At a robot's elbow, this part carries the free side of the forearm's fork and stops its swing. Origin on the elbow's axis: x along it, y rearwards, z up the arm.
- Arm link: flat face at y 17.25, ending at z −2; M4 screws through it at x 0 and 12, z 42.
- Servo: x −16 to 18, y ±14.25, z −11 to 35. Its M2.5 screws come through the link at x −5 and 7, z 4 and 28.
- Fork leg: x 19 to 22, floats 1 mm each way, and turns on a bronze stud with an 8 mm spigot and an M5 screw.
- The leg's lugs, at radius 11 to 19, must stop level at z −2 behind the axis, and upright at y −2 above it.
- Stop load: 21 N m.
- Covers: bore radius 30.8 about z; below the axis, a sphere of radius 29.3.
- 100 a year.

The gap between servo and link is exactly 3 mm, so an angle of 3 mm sheet fits: a web in that gap and a cheek beside the fork's leg. A stop takes 21 N m / 15 mm = 1.4 kN, hence S355. It is cut by laser, bent and zinc plated, and the holes are made after bending so that the stud's seat is true to the web.

- The cheek's inner face is at x 23, which gives the leg its 1 mm of float. It has an 8 mm hole for the stud.
- The lower edge behind the axis lies at z −2 and stops the straight arm. An M4 thread at y 1.5, z 17 takes a screw whose 7 mm head reaches y −2 and stops the bent one.
- The web runs up to z 48. At the straight stop it tips about its lower edge, and two M4 threads at z 42 hold it: 21 N m over 44 mm is about 480 N for both. At the bent stop it tips the other way, about its upper edge, and pushes the servo off the link. There the servo's screws hold it, which pass through and clamp it: the lower two, at z 4, also lie 44 mm from that edge, so they take 240 N each at most, and an M2.5 screw bears over 1 kN.
- Below the axis only a rounded nose round the stud remains, inside the sphere.

CAD program (CadQuery, mm):

```python
"""Elbow bracket. An angle, with its origin on the elbow's axis: the web lies between link and servo, and the cheek carries the stud and the stop screw."""

import cadquery as cq

CLEAR = {2: 2.4, 2.5: 2.9, 3: 3.4, 4: 4.5, 5: 5.5, 6: 6.6}
SERVO = (28.5, 46.5, 34)
HORN = (20.5, 4)
SERVO_SIDE_BOLTS = [(y, z) for y in (4, 28) for z in (-11, -23)]
CLEVIS_IN = 20
CLEVIS_T = 3
CLEVIS_FLOAT = 1
INNER_LEG_X = HORN[1] + SERVO[2] - CLEVIS_IN + CLEVIS_FLOAT
CHEEK_X, ELBOW_BRACKET_T, ELBOW_BRACKET_TOP = INNER_LEG_X + CLEVIS_T + CLEVIS_FLOAT, 3, 48
STOP_EDGE, ELBOW_STOP_R, ELBOW_STOP_HEAD = 2, 17, 7  # the bracket's lower edge stops the straight arm, and a screw's head the bent one; each lies STOP_EDGE off the axis
STUD_D, STUD_SPIGOT, ELBOW_BRACKET_BOLTS = 12, 8, [(0, 42), (12, 42)]
LINK_Y = SERVO[0] / 2 + ELBOW_BRACKET_T


def outline(*corners):
    """A sketch through corners (x, y), or (x, y, radius) where they are round."""
    points = [c[:2] for c in corners]
    sketch = cq.Sketch().polygon([*points, points[0]])
    for x, y, *radius in corners:
        if radius:
            sketch = sketch.reset().vertices(cq.selectors.NearestToPointSelector((x, y, 0))).fillet(radius[0])
    return sketch.reset()


STUD_SEAT, STOP_SEAT = (0, 0), (ELBOW_STOP_HEAD / 2 - STOP_EDGE, ELBOW_STOP_R)  # y and z in the elbow's frame
LINK_SERVO_BOLTS = [(HORN[1] - CLEVIS_IN - z, y) for y, z in SERVO_SIDE_BOLTS]  # x and z in the elbow's frame

t, top, nose = ELBOW_BRACKET_T, ELBOW_BRACKET_TOP, STUD_D / 2 + 3
section = outline(
    (-10, LINK_Y - t),
    (CHEEK_X, LINK_Y - t, t),
    (CHEEK_X, -nose - 1),
    (CHEEK_X + t, -nose - 1),
    (CHEEK_X + t, LINK_Y, 2 * t),
    (-10, LINK_Y),
)
side = outline(
    (LINK_Y + 1, -STOP_EDGE),
    (LINK_Y + 1, top),
    (6, top, 4),
    (-5, ELBOW_STOP_R + 6, 8),
    (-5, nose + 1, 3),
    (-nose, 4, 6),
    (-nose, -nose, 8),
    (nose - 1, -nose, 5),
    (nose - 1, -STOP_EDGE, 1),
)

result = (
    cq.Workplane("XY", origin=(0, 0, -nose))
    .placeSketch(section)
    .extrude(top + nose)
    .intersect(cq.Workplane("YZ").placeSketch(side).extrude(40, both=True))
    # holes in the cheek
    .copyWorkplane(cq.Workplane("YZ", origin=(CHEEK_X, 0, 0)))
    .pushPoints([STUD_SEAT])
    .circle(STUD_SPIGOT / 2)
    .cutBlind(t)
    .pushPoints([STOP_SEAT])
    .circle(4 / 2)
    .cutBlind(t)
    # holes in the web
    .copyWorkplane(cq.Workplane("XZ", origin=(0, LINK_Y, 0)))
    .pushPoints(ELBOW_BRACKET_BOLTS)
    .circle(4 / 2)
    .cutBlind(t)
    .pushPoints(LINK_SERVO_BOLTS)
    .circle(CLEAR[2.5] / 2)
    .cutBlind(t)
)
```
